- Turns a robot arm about its upright waist axis, driven by a chain from a motor beside it.
- The chain is ANSI 25: 6.35 mm pitch, 3.3 mm rollers, 3.18 mm between the plates. The motor's sprocket has 9 teeth, and the waist must turn four times slower.
- Datum: the waist axis and the chain's middle plane. A hub's shoulder lies 1.25 mm below that plane. Its 22.96 mm nose stands up through the sprocket, and it has three M4 threads on a 32 mm circle.
- A housing wall stands 45 mm from the axis.
- Torque is 5 N m steady and 10 N m at peak, through 350 degrees, at up to 60 deg/s.
- Dry room, oiled chain, ten a year.

Four times nine gives 36 teeth and a pitch circle of 72.9 mm. With the chain on, the outside reaches about 39 mm from the axis, so the wall stays clear by some 5 mm.

At peak the chain pulls 10 / 0.0364 = 275 N, and it moves slowly. 6061 aluminium is enough for that. The blank is laser-cut from 2.5 mm plate, which runs freely between the chain's plates. The teeth are then milled and the bore reamed, because a laser's edge is too rough to run true.

- **Centring.** The 23 mm bore fits the hub's nose, so the screws need not centre the wheel.
- **Torque.** Three M4 screws share 10 / 0.016 = 625 N, about 210 N each.
- **Holes.** There are six 4.5 mm holes on the 32 mm circle, of which three are used. Between hole and bore 2.25 mm of metal remains.

The model, in FreeCAD:

```python
"""Waist sprocket."""

import FreeCAD as App
import Part
from FreeCAD import Vector
from math import atan2, cos, degrees, hypot, pi, radians, sin, tan

CLEAR = {3: 3.4, 4: 4.5, 5: 5.5, 6: 6.6, 8: 9, 10: 11}  # ISO 273 medium
CHAIN_PITCH, ROLLER_D, TOOTH_W = 6.35, 3.3, 2.5  # ANSI 25 chain
LINK_TEETH = 36


def polar(r, angle):
    return r * cos(radians(angle)), r * sin(radians(angle))


def ring_of(pcd, count, start=0):
    return [polar(pcd / 2, start + 360 * k / count) for k in range(count)]


def round_of(teeth, runs):
    """A closed outline that repeats these runs of (r, angle) points: two make a line, three an arc."""
    edges = []
    for k in range(teeth):
        for run in runs:
            points = [Vector(*polar(r, degrees(a) + 360 * k / teeth), 0) for r, a in run]
            curve = Part.LineSegment(*points) if len(run) == 2 else Part.Arc(*points)
            edges.append(curve.toShape())
    return Part.Face(Part.Wire(edges))


def pitch_radius(teeth):
    return CHAIN_PITCH / 2 / sin(pi / teeth)


def sprocket_teeth(teeth):
    """The outline of an ANSI 25 sprocket, with a roller's seat on +x."""
    r, gap, high, lean = pitch_radius(teeth), ROLLER_D / 2 + 0.1, 2.4, radians(20)
    low, top = (r - gap * sin(lean), gap * cos(lean)), (r + high, gap / cos(lean) + high * tan(lean))
    (r1, a1), (r2, a2) = [(hypot(*p), atan2(p[1], p[0])) for p in (low, top)]
    return round_of(teeth, [[(r2, -a2), (r1, -a1)], [(r1, -a1), (r - gap, 0), (r1, a1)], [(r1, a1), (r2, a2)], [(r2, a2), (r2, 2 * pi / teeth - a2)]])


WAIST_NOSE = 23
WAIST_HUB_PCD = 32


def boss_holes(z, t, bore, pcd):
    holes = [(0, 0, bore)] + [(x, y, CLEAR[4]) for x, y in ring_of(pcd, 6)]
    return [Part.makeCylinder(d / 2, t, Vector(x, y, z - t)) for x, y, d in holes]


teeth = LINK_TEETH
bore = WAIST_NOSE
pcd = WAIST_HUB_PCD

profile = sprocket_teeth(teeth)
profile.translate(Vector(0, 0, -TOOTH_W / 2))
p = profile.extrude(Vector(0, 0, TOOTH_W))
p = p.cut(boss_holes(TOOTH_W / 2, TOOTH_W, bore, pcd))

result = p
Part.show(result)
```
